- Ties the two long beams of a treadmill frame together from below and helps to carry the running deck's rubber buffers.
- Beams: 60 wide, flat undersides level with each other, centre lines 990 apart, inner faces 930 apart.
- A buffer seat, 50 wide, lies on top at each end and reaches 70 inward from the beam's inner face. An M8 cap screw, head 13, goes up into each buffer from below, 420 from the middle; its head sits inside the seat, under the seat's top wall.
- The belt's return run passes 28 above the beams' undersides and sags up to 11. Nothing may stand above the undersides between the seats.
- The floor is 92 below the undersides; keep 60 of that free.
- Worst load: 4.4 kN down on one buffer, when a 200 kg patient lands at the belt's edge.
- Dry indoor room. 400 a year.

The belt above and the floor below leave 32 mm of height, so I lay a flat box section across: 50 × 20 × 2 in S235, sawn to 990. Each end then reaches the middle of its beam, which gives 30 mm of overlap to weld along.

The buffer screws have to be put in from underneath. A hole of 15 at 420 either side of the middle goes through both walls and passes the 13 mm head and its key.

That hole is also the weakest section. It leaves about 1180 mm³ of section modulus. The buffer stands 45 mm in from the beam's face, so 4.4 kN give 198 N m and 168 MPa, under the 235 of the steel even if the seat on top carries nothing. The member stays 72 mm clear of the floor.

The part in OpenSCAD (millimetres):

```openscad
// Cross member, centred on the origin: x runs across the frame, z up, and the beams' undersides lie at z = 10.

$fn = 96;

WIDTH = 1050;
BEAM_W = 60;
BEAM_X = (WIDTH - BEAM_W) / 2;
MEMBER_W = 50;
MEMBER_H = 20;
LIGHT_WALL = 2;
BUFFER_X = 420;
HEAD_HOLE = 15;
SIDES = [-1, 1];
eps = 0.01;

module rounded_rectangle(width, height, r) {
    offset(r = r)
        square([width - 2 * r, height - 2 * r], center = true);
}

module box_section(width, height, wall) {
    difference() {
        rounded_rectangle(width, height, wall + 2);
        rounded_rectangle(width - 2 * wall, height - 2 * wall, 2);
    }
}

difference() {
    rotate([90, 0, 90])
        linear_extrude(height = 2 * BEAM_X, center = true)
            box_section(MEMBER_W, MEMBER_H, LIGHT_WALL);

    for (s = SIDES)
        translate([s * BUFFER_X, 0, 0])
            cylinder(d = HEAD_HOLE, h = MEMBER_H + 2 * eps, center = true);
}
```
